A quadcopter stands on four of these, 600 a year, on rough ground outdoors, and one may take a whole landing of 90 N. With the ground as datum and x along the arm, the leg holds a flat arm 12 mm wide whose underside is 81 mm up and whose top is 88 mm up; a cap, 42 x 27.5 mm, closes over the arm at 88 mm with M2.5 screws at (±11.75, ±10.25). Two rubber pads, 8 x 12 x 2 mm, lie under the arm at x = ±12.5 and must be squeezed to 1.6 mm when the cap seats on the leg.

At 600 a year a mould pays, and PA6-GF30 is stiff and tough enough for landings. The leg is a V of two broad walls, 34 x 30 mm at the top and 7.5 x 10 mm at the foot, joined by one rung.

Windows leave posts about 4.3 mm wide in walls at least 3.2 mm thick. Four of them carry 90 / (4 x 4.3 x 3.2) = 1.6 MPa in a straight landing, so there is plenty left for a skewed one.

The saddle is at 78.9 mm, and a stainless steel plate, 8 x 12 x 0.5 mm, is glued on it under each pad, which leaves the pads 81 - 78.9 - 0.5 = 1.6 mm. The pockets at x = ±12.5 are as wide as the pads, and without the plates 3.6 of each pad's 8 mm, or 45%, would lie over a hole and not be squeezed. A squeezed pad presses with about 200 N, which bends its plate by only 0.002 mm over the pocket. Two jaws, 12.4 mm apart, rise beside the arm to 88 mm, where the cap seats. They hold 3.5 mm holes for heat-set inserts, and a hollow sloped cheek braces each from outside.

The mould parts at the saddle. Faces have 1° of draft, four slides form the windows, and pockets core the thick places under the arm and in the jaws.

The part in FreeCAD (millimetres):

```python
"""Leg. A moulded V of two broad walls and a rung, under a saddle with two jaws; x runs along the arm, the foot is on z = 0."""

import math
import FreeCAD as App
import Part
from FreeCAD import Vector

CORNERS = [(1, -1), (-1, -1), (-1, 1), (1, 1)]
ARM_Z = 81
ARM_T = 7
MAIN_Z = ARM_Z + ARM_T


def four(x, y, about=0):
    """Four points round a place on the centre line."""
    return [(sx * x, about + sy * y) for sx, sy in CORNERS]


def whole(half):
    """An outline from its right half, front to back."""
    return [*half, *[(-x, y, r) for x, y, r in reversed(half) if x]]


ARM_W = 12
DRAFT = 1
ROOT_R = 0.6
CAP_W = 27.5
CAP_SCREWS = four(11.75, 10.25)
LEG_PAD_AT = 12.5
LEG_PAD_ROOM = 1.6
LEG_PAD_PLATE_T = 0.5  # a steel plate under each pad bridges the saddle's pocket
SADDLE_Z = ARM_Z - LEG_PAD_ROOM - LEG_PAD_PLATE_T
LEG_TOP, LEG_FOOT, LEG_BOX_Z, LEG_WALL, LEG_POST = (34, 30), (7.5, 10), 70, (3.2, 3.9), 4.5  # the end walls thicken from the foot up
LEG_BAYS, END_WINDOWS, WINDOW_REACH = [(3.5, 35), (37.8, LEG_BOX_Z - 1)], [(13, 32), (41, 63)], 25
LEG_FLOOR_Z, SADDLE_POCKETS = LEG_BOX_Z + 1.5, [(0, 17), (LEG_PAD_AT, 3.6), (-LEG_PAD_AT, 3.6)]  # place and length along the arm
JAW_GAP, JAW_POCKET, INSERT_HOLE, BOSS_CORE = ARM_W + 0.4, (15, 3.4), (3.5, 5.5), 3
CHEEK_ROOT, CHEEK_TIP, CHEEK_WALL, CHEEK_Z = (22, CAP_W / 2 - 0.5), (16, 19.8), 1.8, 73  # root and tip: length along the arm, and place across it
LEAN = math.tan(math.radians(DRAFT))


def outline(corners, z=0, inset=0):
    """A wire round counter-clockwise corners (x, y, radius), drawn in by an inset."""
    points = [Vector(x, y, z) for x, y, _ in corners]
    arcs = []
    for i, point in enumerate(points):
        u = (point - points[i - 1]).normalize()
        v = (points[(i + 1) % len(points)] - point).normalize()
        inward = (v - u) * (1 / u.cross(v).z)
        radius = corners[i][2] - inset
        corner = point + inward * inset
        reach = radius * math.tan(u.getAngle(v) / 2)
        middle = corner + inward * radius - (v - u).normalize() * radius
        arcs.append((corner - u * reach, middle, corner + v * reach))
    edges = []
    for i, arc in enumerate(arcs):
        edges.append(Part.Arc(*arc).toShape())
        edges.append(Part.LineSegment(arc[2], arcs[(i + 1) % len(arcs)][0]).toShape())
    return Part.Wire(edges)


def drafted(corners, z, depth):
    """A prism from an outline at a height, narrowing along its depth."""
    return Part.makeLoft([outline(corners, z), outline(corners, z + depth, abs(depth) * LEAN)], True, True)


def rounded(length, width, radius, x=0, y=0):
    """The corners of a rounded rectangle about a place."""
    return [(x + sx * length / 2, y + sy * width / 2, radius) for sx, sy in ((1, -1), (1, 1), (-1, 1), (-1, -1))]


def slot(half, radius, y, z):
    """A wire with round ends, half its length between centres given."""
    return Part.Wire([
        Part.LineSegment(Vector(-half, y - radius, z), Vector(half, y - radius, z)).toShape(),
        Part.Arc(Vector(half, y - radius, z), Vector(half + radius, y, z), Vector(half, y + radius, z)).toShape(),
        Part.LineSegment(Vector(half, y + radius, z), Vector(-half, y + radius, z)).toShape(),
        Part.Arc(Vector(-half, y + radius, z), Vector(-half - radius, y, z), Vector(-half, y - radius, z)).toShape(),
    ])


def leg_half(axis, z):
    """Half the leg's size along (0) or across (1) the arm at a height."""
    return (LEG_FOOT[axis] + (LEG_TOP[axis] - LEG_FOOT[axis]) * z / LEG_BOX_Z) / 2


def leg_windows(axis, side):
    """The two windows of a side (0) or an end wall (1), drafted from outside to the leg's middle."""
    grow, way = WINDOW_REACH * LEAN, Vector(side, 0, 0) if axis else Vector(0, side, 0)

    def half(z):
        return leg_half(axis, z) + grow - (LEG_POST if axis else LEG_WALL[0] + (LEG_WALL[1] - LEG_WALL[0]) * z / LEG_BOX_Z)

    up = Vector(0, 0, 1)
    place = App.Placement(way * WINDOW_REACH, App.Rotation(way.cross(up), up, way * -1, "ZXY"))
    windows = []
    for low, high in END_WINDOWS if axis else LEG_BAYS:
        window = drafted(whole([(half(low), low - grow, 0.8 + grow), (half(high), high + grow, 0.8 + grow)]), 0, WINDOW_REACH)
        window.Placement = place
        windows.append(window)
    return windows


def cheek(inset, low):
    """The sloped buttress beside a jaw and its skirt, or with an inset the hollow under it."""
    (root, start), (tip, end) = CHEEK_ROOT, CHEEK_TIP
    back = LEG_TOP[1] / 2 + 0.3 if inset else start - 1
    slope = (MAIN_Z - 0.5 - SADDLE_Z) / (end - start)

    def section(z, narrower, reach):
        def half(y):
            return (root + (tip - root) * (y - start) / (end - start)) / 2 - inset - narrower

        corners = whole([(half(back + narrower), back + narrower, 0), (half(reach), reach, 0)])
        points = [Vector(x, y, z) for x, y, _ in corners]
        return Part.makePolygon(points + points[:1])

    tip_y, top_y = end - inset, back + 1 if inset else start
    skirt, rise = (SADDLE_Z - low) * LEAN * (-1 if inset else 1), slope * (tip_y - top_y)
    return Part.makeLoft([
        section(low, skirt, tip_y - skirt),
        section(SADDLE_Z - inset / 2, 0, tip_y),
        section(SADDLE_Z - inset / 2 + rise, rise * LEAN, top_y),
    ], True, True)


jaw_w, jaw_y = (CAP_W - JAW_GAP) / 2, (CAP_W + JAW_GAP) / 4

walls = []
for axis in (0, 1):
    way = Vector(0, LEG_TOP[0], 0) if axis == 0 else Vector(LEG_TOP[0], 0, 0)
    across = Vector(1, 0, 0) if axis == 0 else Vector(0, 1, 0)
    corners = whole([(leg_half(axis, z), z, 0) for z in (0, MAIN_Z)])
    points = [across * x + Vector(0, 0, z) - way for x, z, _ in corners]
    walls.append(Part.Face(Part.makePolygon(points + points[:1])).extrude(way * 2))
part = walls[0].common(walls[1]).removeSplitter()
part = part.makeFillet(1, [e for e in part.Edges if e.CenterOfMass.z < MAIN_Z - 1])
part = part.common(drafted(rounded(LEG_TOP[0] + 0.3, LEG_TOP[1] + 0.3, 2), SADDLE_Z, -SADDLE_Z - 1))

jaw_h = MAIN_Z - SADDLE_Z
for y in (jaw_y, -jaw_y):
    jaw = Part.makeLoft([
        slot(CAP_SCREWS[0][0], jaw_w / 2, y, SADDLE_Z),
        slot(CAP_SCREWS[0][0], jaw_w / 2 - jaw_h * LEAN, y, MAIN_Z),
    ], True, True)
    part = part.fuse(jaw)
part = part.removeSplitter()

for angle in (0, 180):
    part = part.fuse(cheek(0, CHEEK_Z).rotated(Vector(0, 0, 0), Vector(0, 0, 1), angle))
part = part.removeSplitter()
for angle in (0, 180):
    part = part.cut(cheek(CHEEK_WALL, CHEEK_Z - 1).rotated(Vector(0, 0, 0), Vector(0, 0, 1), angle))  # cored from below

for axis in (0, 1):
    for side in (1, -1):
        for window in leg_windows(axis, side):
            part = part.cut(window)

for x, length in SADDLE_POCKETS:
    part = part.cut(drafted(rounded(length, JAW_GAP - 0.4, 1, x=x), SADDLE_Z, LEG_FLOOR_Z - SADDLE_Z))  # cored under the arm
for y in (CAP_SCREWS[2][1], CAP_SCREWS[0][1]):
    part = part.cut(drafted(rounded(*JAW_POCKET, 1, y=y), MAIN_Z, LEG_FLOOR_Z - MAIN_Z))  # cored jaws
part = part.removeSplitter()
part = part.makeFillet(ROOT_R, [e for e in part.Edges if all(abs(v.Z - LEG_FLOOR_Z) < 1e-4 for v in e.Vertexes)])

for x, y in CAP_SCREWS:
    # for heat-set inserts whose knurl is 3.9 across
    part = part.cut(Part.makeCylinder(INSERT_HOLE[0] / 2, INSERT_HOLE[1], Vector(x, y, MAIN_Z - INSERT_HOLE[1])))
    part = part.cut(Part.makeCone(BOSS_CORE / 2 - 0.2, BOSS_CORE / 2, MAIN_Z - LEG_FLOOR_Z, Vector(x, y, LEG_FLOOR_Z)))

result = part
Part.show(result)
```
